Two wheel drives of a driverless vehicle hang in this part, which itself hangs on a lengthwise pin; there are two axles, so 400 a year. Measure from the floor under the axle's middle. The wheel axis is 101.5 mm up. Each gearbox is 90 mm square, has its face 186 mm out to the side, a 60 mm spigot, and four M8 threads on a 100 mm circle. A block on the pin ends 215 mm up, with M8 threads at ±35 mm along and ±24 mm across the vehicle. Props on one axle, rubber springs on the other, 56 mm high, reach from it up to the frame, 150 mm to each side. Two ribs, welded on top later, stiffen it up to 171 mm to each side. The pin's hangers stand 57 mm before and behind the middle, and the wheels begin 205 mm out. In a hard sideways stop a wheel, centred 250 mm out, pushes up with 1,750 N and inward with 350 N.

An upside-down channel holds both gearboxes and the pin block in one piece. It is laser-cut from 8 mm plate and bent twice with a 15 mm inside radius, so no weld lies in its corners.

The wheels' load bends the channel most where the ribs end. The upward push gives 1,750 N x 79 mm = 138 N m there; the inward push works against it, so I leave it out. A section of 110 x 8 mm then sees about 118 MPa, which S355 carries with a factor of 3.

The width of 110 mm leaves 2 mm to each hanger. The outside of a cheek is 194 mm out, so an 8 mm screw head still clears the wheel by 3 mm.

Bores of 60.3 mm centre the gearboxes, and all screw holes are 9 mm. The holes at ±150 mm are cut in both cradles, so that one piece serves either axle.

CAD program (build123d, mm):

```python
"""Axle cradle."""

from build123d import *

HALF_W = 320
WHEEL_R = 101.5
AXLE_T, AXLE_BEND, CHEEK_Y, CRADLE_W, CRADLE_Z = 8, 15, 186, 110, 215
PROP_Y = 150
SPIGOT = 60
GEARBOX_PCD = 100
CLEAR = {3: 3.4, 4: 4.5, 5: 5.5, 6: 6.6, 8: 9, 10: 11}
UP = (Align.CENTER, Align.CENTER, Align.MIN)
HERE, TURN = Location(), Rot(0, 0, 180)


def frame(origin, z, x):
    return Location(Plane(origin, x_dir=x, z_dir=z))


def front(x, z, y=-HALF_W):
    return frame((x, y, z), (0, -1, 0), (1, 0, 0))


def rear(x, z, y=HALF_W):
    return frame((x, y, z), (0, 1, 0), (-1, 0, 0))


def under(x, y, z):
    return frame((x, y, z), (0, 0, -1), (1, 0, 0))


def within(places, inner):
    return [p * q for p in places for q in inner]


def circle(d, n, z, start=0, down=False):
    return [Rot(0, 0, start + 360 * k / n) * (under if down else Pos)(d / 2, 0, z) for k in range(n)]


def grid(x, y, z, down=False):
    return [(under if down else Pos)(sx * x, sy * y, z) for sx in (-1, 1) for sy in (-1, 1)]


GEAR_SEATS = [front(0, WHEEL_R, -CHEEK_Y) * TURN, rear(0, WHEEL_R, CHEEK_Y)]
GEAR_SCREWS = circle(GEARBOX_PCD, 4, AXLE_T, 45)
BLOCK_SCREWS = grid(35, 24, CRADLE_Z + AXLE_T)
PROP_FOOT_SCREWS = [under(0, y, CRADLE_Z) for y in (-PROP_Y, PROP_Y)]


def outline(points, plane=Plane.XY):
    """A closed outline; a point's third number rounds its corner, or chamfers it if negative."""
    with BuildSketch(plane) as sketch:
        turn = sum(a[0] * b[1] - a[1] * b[0] for a, b in zip(points, points[1:] + points[:1]))
        Polygon(*[p[:2] for p in points[::1 if turn > 0 else -1]], align=None)
        for p in points:
            if len(p) > 2 and p[2]:
                corner = sketch.vertices().sort_by_distance((p[0], p[1], 0))[0]
                fillet(corner, p[2]) if p[2] > 0 else chamfer(corner, -p[2])
    return sketch.sketch


def strip(points, t, r, plane=Plane.XY):
    """The section of a sheet bent at right or obtuse angles with inside radius r. It lies left of the line."""
    ways = [(Vector(b) - Vector(a)).normalized() for a, b in zip(points, points[1:])]
    line, back = [], []
    for k, p in enumerate(points):
        a, b = ways[max(k - 1, 0)], ways[min(k, len(ways) - 1)]
        turn = a.cross(b).Z
        q = Vector(p) + Vector(-a.Y - b.Y, a.X + b.X) * (t / (1 + a.dot(b)))
        line.append((*p, 0 if abs(turn) < 1e-9 else r + t * (turn > 0)))
        back.append((q.X, q.Y, 0 if abs(turn) < 1e-9 else r + t * (turn < 0)))
    return outline(line + back[::-1], plane)


def across_x(x):
    """Sketches in y and z, which extrude toward +x."""
    return Plane.YZ.offset(x)


def disc(d, z0, z1, mode=Mode.ADD, at=(HERE,)):
    with Locations(*[p * Pos(0, 0, min(z0, z1)) for p in at]):
        Cylinder(d / 2, abs(z1 - z0), align=UP, mode=mode)


def holes(places, d, depth, start=0):
    disc(d, -start, -depth, Mode.SUBTRACT, places)


y, top = CHEEK_Y + AXLE_T, CRADLE_Z + AXLE_T
with BuildPart() as cradle:
    extrude(strip([(y, WHEEL_R - 52), (y, top), (-y, top), (-y, WHEEL_R - 52)], AXLE_T, AXLE_BEND, across_x(-CRADLE_W / 2)), CRADLE_W)
    fillet(cradle.edges().filter_by(Axis.Y).group_by(Axis.Z)[0], 12)
    disc(SPIGOT + 0.3, 0, AXLE_T, Mode.SUBTRACT, GEAR_SEATS)
    holes(within(GEAR_SEATS, GEAR_SCREWS) + BLOCK_SCREWS + PROP_FOOT_SCREWS, CLEAR[8], AXLE_T)

result = cradle.part
```
